This plate is the backbone of a robot's drive leg: it joins rail, gearbox and wheel axle, and backs the chain case. Positions are (across, up) from the axle, in mm.

- Axle housing: 100 spigot at (0, 0), six M10 bolts on a 127 circle, the first level with the axle.
- Rail: two 21.9 spigots, 7.5 long including a 0.8 chamfer at the tip, at (±76, 414.35), which locate the leg. Each takes up to 17 kN.
- Gearbox: axis at (0, 551.7), eight M8 screws on a 115 circle, the first at 22.5 degrees. A 48 hub passes through. All of it must slide from 3 down to 16 up.
- Lid posts: 10 mm ends at x = ±105, y = -60, 157, 347 and 620.
- A 6 mm rim, 48 deep, stands round the edge: 238 wide, from -117 to 640, with 50 × 50 cut off the bottom corners. Its bends have an outside radius of 14.
- 1.6 kN m of sideways bending below the rail. Outdoors. 50 a year.

So many holes in one flat piece call for laser cutting, in S355 for the bending. The plate is 8 mm thick and follows the rim's outline. Alone it would see about 630 MPa at 1.6 kN m. With the rim welded on, it becomes a shallow channel and the stress falls to about 160 MPa.

The thickness also suits the rail's spigots, which end half a millimetre short of the far face. At 17 kN they press on the holes with about 116 MPa. Those two holes decide where the leg sits, so they are drilled and reamed to 22 mm in the rail's own jig; a laser-cut edge is too rough for a fit of 0.1 mm.

The gearbox gets slots with 19 mm of travel: eight of them 9 mm wide for the screws and one 56 mm wide, which leaves the hub 4 mm each side. The axle housing drops into a 100.3 mm hole, and the lid posts are plug-welded into holes of 10.3 mm.

CAD program (build123d, mm):

```python
"""Case plate."""

import math
from build123d import *

TYRE_D = 686
AXLE_Z = TYRE_D / 2
RAIL_H = 63.5
SLEEVE_WALL = 4.8
LINER_T = 1.3
PAD_T = 10
CRUSH_SPIGOT_HOLE = 22
CLEARANCE = 810
PAD_Z = CLEARANCE - LINER_T - SLEEVE_WALL - PAD_T
RAIL_Z = PAD_Z - SLEEVE_WALL - RAIL_H / 2
PLATE_T = 6
LINK = 15.875
SMALL_TEETH, LARGE_TEETH, LINKS = 13, 39, 96
SMALL_R, LARGE_R = (LINK / 2 / math.sin(math.pi / n) for n in (SMALL_TEETH, LARGE_TEETH))
LARGE_WRAP = [(LARGE_R * math.sin(2 * math.pi * k / LARGE_TEETH), -LARGE_R * math.cos(2 * math.pi * k / LARGE_TEETH)) for k in range(11)]
SMALL_WRAP = [(SMALL_R * math.sin(2 * math.pi * k / SMALL_TEETH), SMALL_R * math.cos(2 * math.pi * k / SMALL_TEETH)) for k in (3, 2, 1, 0)]
RUN = LINKS // 2 - len(LARGE_WRAP) - len(SMALL_WRAP) + 2  # links in each straight run
CENTRES = math.sqrt((RUN * LINK) ** 2 - (LARGE_WRAP[-1][0] - SMALL_WRAP[0][0]) ** 2) + LARGE_WRAP[-1][1] - SMALL_WRAP[0][1]
SLOT_DOWN, SLOT_UP = 3, 16  # the gearbox slides to slacken the chain, and to take up two pitches of wear
CASE_W = 238
CASE_BELOW = 117
CASE_ABOVE = 640
CASE_CORNER = 50
CASE_BEND = 8
CASE_T = 8
BOSS_SPIGOT = 10
BOSSES = [(k * (CASE_W / 2 - 14), z) for k in (-1, 1) for z in (-60, 157, 347, 620)]
LEG_BOLT_XS = (-76, 76)
SMALL_HUB_D = 48
HOUSING_SPIGOT = 100
HOUSING_PCD = 127
HOUSING_BOLTS = 6
GEAR_PCD = 115
GEAR_BOLTS = 8
GEAR_SCREWS = 180 / GEAR_BOLTS  # degrees to the first one
CLEAR = {3: 3.4, 4: 4.5, 5: 5.5, 6: 6.6, 8: 9, 10: 11, 12: 13, 14: 15, 16: 17, 20: 20.5, 32: 32.5}
STANDING = (Align.CENTER, Align.CENTER, Align.MIN)
CUT = Mode.SUBTRACT


def circle_of(pcd, count, start=0):
    return [(pcd / 2 * math.cos(a), pcd / 2 * math.sin(a)) for a in (math.radians(start + 360 * k / count) for k in range(count))]


def disc(d, z0, z1, mode=Mode.ADD):
    with Locations((0, 0, z0)):
        Cylinder(d / 2, z1 - z0, align=STANDING, mode=mode)


def drill(d, places, depth):
    """Holes that go in at each place, against its z."""
    with Locations(*places):
        disc(d, -depth, 0, CUT)


def outline(points, plane=Plane.XY, radius=0):
    with BuildSketch(plane) as sketch:
        Polygon(*points, align=None)
        if radius:
            fillet(sketch.vertices(), radius)
    return sketch.sketch


def case_path(inset=0.0):
    """One half of the chain case's outline, from the bottom to the top."""
    x, low, corner = CASE_W / 2 - inset, inset - CASE_BELOW, CASE_CORNER - inset * (2 - math.sqrt(2))
    return [(0, low), (x - corner, low), (x, low + corner), (x, CASE_ABOVE - inset), (0, CASE_ABOVE - inset)]


def case_outline(inset=0.0):
    half = case_path(inset)[1:-1]
    return outline(half + [(-x, y) for x, y in half[::-1]], radius=CASE_BEND + PLATE_T)


with BuildPart() as plate:
    extrude(case_outline(), CASE_T)
    drill(HOUSING_SPIGOT + 0.3, [Pos(0, 0, CASE_T)], CASE_T)
    drill(CLEAR[10], [Pos(*at, CASE_T) for at in circle_of(HOUSING_PCD, HOUSING_BOLTS)], CASE_T)
    drill(CRUSH_SPIGOT_HOLE, [Pos(x, RAIL_Z - AXLE_Z, CASE_T) for x in LEG_BOLT_XS], CASE_T)
    drill(BOSS_SPIGOT + 0.3, [Pos(*at, CASE_T) for at in BOSSES], CASE_T)
    with BuildSketch(), Locations((0, CENTRES + (SLOT_UP - SLOT_DOWN) / 2)):
        SlotCenterToCenter(SLOT_UP + SLOT_DOWN, SMALL_HUB_D + 8, 90)
        with Locations(*circle_of(GEAR_PCD, GEAR_BOLTS, GEAR_SCREWS)):
            SlotCenterToCenter(SLOT_UP + SLOT_DOWN, CLEAR[8], 90)
    extrude(amount=CASE_T, mode=CUT)

result = plate.part
```
